- The low rim of a steel cage around a safety laser scanner at a truck's corner. It takes knocks below the scanner's beam.
- Datum: the outer face of an upright steel foot plate on the truck's side, 4 mm behind that plate's front edge. The rim starts there.
- It stands on a 5 mm steel floor. The floor's outer edge runs through these points (forward, outward): (0, 58.5), (49, 58.5), (101, -20), with 8 mm corner radii.
- The scanner's window is 50 mm across, centred at (45, 0), and must not be touched.
- Light must pass freely from 15 mm above the floor.
- Load: bumps from pallets and trolleys; it must not fold into the window.
- Two per truck, one at each front corner, 400 a year.

The rim has to follow the floor's edge and stay under the beam. I cut a strip of 4 mm S235, 12.5 high, which leaves 2.5 below the light's lower limit, and bend it twice: 90 degrees at the rear corner and about 56 at the front one. An inside radius of 4 gives 8 outside, the same as the floor's corners, so the edges line up for welding.

Its slanted run comes nearest the window and still leaves over 6 mm. One end lands on the foot plate. Welded to floor and foot, the strip turns the floor's edge into an angle section, which is much harder to fold in than flat plate. The shape has no top or bottom, so turned over it serves the other corner.

The part in CadQuery (millimetres):

```python
"""Guard sill. X runs to the rear and Y outward from the middle of the truck's front, so the brief's datum lies at (143, 436); Z = 0 is the floor's top."""

import math

import cadquery as cq

HALF, SIDE_T = 430, 6  # over the side plates
GUARD = [(42, 416), (94, 494.5), (143, 494.5), (143, HALF + SIDE_T)]
GUARD_T = 4
GUARD_SILL = (90.5, 103)

high = GUARD_SILL[1] - GUARD_SILL[0]

(x0, y0), (x1, y1), (x2, y2), (x3, y3) = GUARD
lean = math.atan2(y1 - y0, x1 - x0)
sin, cos = math.sin(lean), math.cos(lean)

# The bends: inside radius GUARD_T, outside radius one thickness more
inner, outer = GUARD_T, 2 * GUARD_T
bend_x = x1 + outer * math.tan(lean / 2)  # centre of the bend at the leaning leg
bend_y = y1 - outer

band = (
    cq.Workplane("XY")
    .moveTo(x0, y0)
    .lineTo(bend_x - outer * sin, bend_y + outer * cos)
    .tangentArcPoint((bend_x, y1), relative=False)
    .lineTo(x2 - outer, y2)
    .tangentArcPoint((x2, y2 - outer), relative=False)
    .lineTo(x3, y3)
    .lineTo(x3 - GUARD_T, y3)
    .lineTo(x2 - GUARD_T, y2 - outer)
    .tangentArcPoint((x2 - outer, y2 - GUARD_T), relative=False)
    .lineTo(bend_x, y1 - GUARD_T)
    .tangentArcPoint((bend_x - inner * sin, bend_y + inner * cos), relative=False)
    .lineTo(x0 + GUARD_T * sin, y0 - GUARD_T * cos)
    .close()
    .extrude(high)
)

result = band
```
